Design the floor panel of a wardrobe's hanging space. The cupboard stands on a separate base and must lift off it for moving. 120 a year.

Take the cupboard's underside as height 0 and its front face as depth 0. The end panels are 18 thick, with inner faces 1,114 apart. A solid lipping covers the floor's front edge, from depth 22 to 28. The back panel, 6 thick, has its inner face at 514 and is fixed to the floor's rear edge.

Under each corner sits a locating block, 50 × 90 and 15.5 high, centred 531 from the middle and at depths 68 and 468. The blocks drop into the base, whose rails lie 16 below the floor. Cupboard and base must be tied there against lifting, from inside the cupboard.

It carries 10 kg of shoes, perhaps all in the middle. Indoor air, 35 to 65% humidity.

The panel spans 1,114 between the ends and is 486 deep, so solid wood would move too much across its grain. I use 18 mm plywood, faced with mahogany. With 98 N in the middle it sags 98 × 1,114³ / (48 × 7,000 × 236,000) = 1.7 mm.

A tongue 9 thick and 8.5 long runs along each end, in the upper half of the thickness. It glues into a housing in the end panel, so the shoes' weight rests on wood and not on screws. Being in the upper half, it leaves 9 mm of the end panel whole below the housing.

Four countersunk holes, one over the middle of each block, take 4 × 50 screws. These pass through floor and block and reach 16 mm into the base's rails. Pilot holes under the floor take two screws a block, and three in the rear edge take the back.

The router cuts outline and countersunk holes from above and the tongues from below.

The part in OpenSCAD (millimetres):

```openscad
// Floor.

$fn = 96;

WIDTH = 1150;
DEPTH = 520;
STOCK = 22;  // fronts, door frame, rails, plinth and frieze
PLY = 18;  // ends, top and floor
BACK = 6;  // backs and drawer bottom
TONGUE = 8.5;
INSIDE = WIDTH / 2 - PLY;  // from the middle to an end's inner face
REAR = DEPTH - BACK;  // inner face of the backs
CASE_Z = 138;  // bottom of the drawer case
WAIST_Z = 438;  // top of the drawer case
OPENING_H = 240;
DRAWER_Z = CASE_Z + STOCK;
KICKER_Z = DRAWER_Z + OPENING_H;
SLIDE = 0.5;  // play of what runs or slips in wood
BLOCK = [50, 90, WAIST_Z - KICKER_Z - STOCK - SLIDE];  // locating block
BLOCK_PLAY = 1;
BLOCK_HOLES = [-22, 22];
// screws that tie the sections
TIE_X = INSIDE - BLOCK_PLAY - BLOCK[0] / 2;
TIE_IN = BLOCK_PLAY + BLOCK[1] / 2;
TIE_Y = [STOCK + TIE_IN, REAR - TIE_IN];
LIPPING = 6;
TIES = [for (s = [-1, 1], y = TIE_Y) [s * TIE_X, y]];
TIE_SCREW = [4, 50];
BLOCK_SCREW = [4, 30];
BACK_SCREW = [3, 25];
DECK_SCREWS = [-350, 0, 350];
PILOT = [[5, 3.5], [4, 2.8], [3.5, 2.5], [3, 2.1], [2.9, 2.1], [2.5, 1.8]];
eps = 0.01;

// The floor, or upside down the top: bare-faced tongues go into the ends,
// and locating blocks are screwed on outside.
module deck(blocks) {
    front = STOCK + LIPPING;
    back_pilot = BACK_SCREW[1] - BACK + 1;
    block_pilot = BLOCK_SCREW[1] - (BLOCK[2] + SLIDE) + 1;

    difference() {
        union() {
            // panel
            translate([-INSIDE, front, 0])
                cube([2 * INSIDE, REAR - front, PLY]);
            // tongues
            translate([-INSIDE - TONGUE, front, PLY / 2])
                cube([2 * (INSIDE + TONGUE), REAR - front, PLY / 2]);
        }

        // back pilots
        for (x = DECK_SCREWS)
            translate([x, REAR + eps, PLY / 2])
                rotate([90, 0, 0])
                    cylinder(h = back_pilot + eps, d = lookup(BACK_SCREW[0], PILOT));

        // block pilots
        for (p = blocks, k = BLOCK_HOLES)
            translate([p[0], p[1] + k, -eps])
                cylinder(h = block_pilot + eps, d = lookup(BLOCK_SCREW[0], PILOT));
    }
}

// Through hole with a 90 degree countersink, down from z = 0.
module csk_hole(d, csk_d, depth) {
    translate([0, 0, -depth - eps])
        cylinder(h = depth + 2 * eps, d = d);
    translate([0, 0, -csk_d / 2])
        cylinder(h = csk_d / 2 + eps, r1 = 0, r2 = csk_d / 2 + eps);
}

difference() {
    deck(TIES);
    for (p = TIES)
        translate([p[0], p[1], PLY])
            csk_hole(TIE_SCREW[0] + 0.5, 2 * TIE_SCREW[0], PLY);
}
```
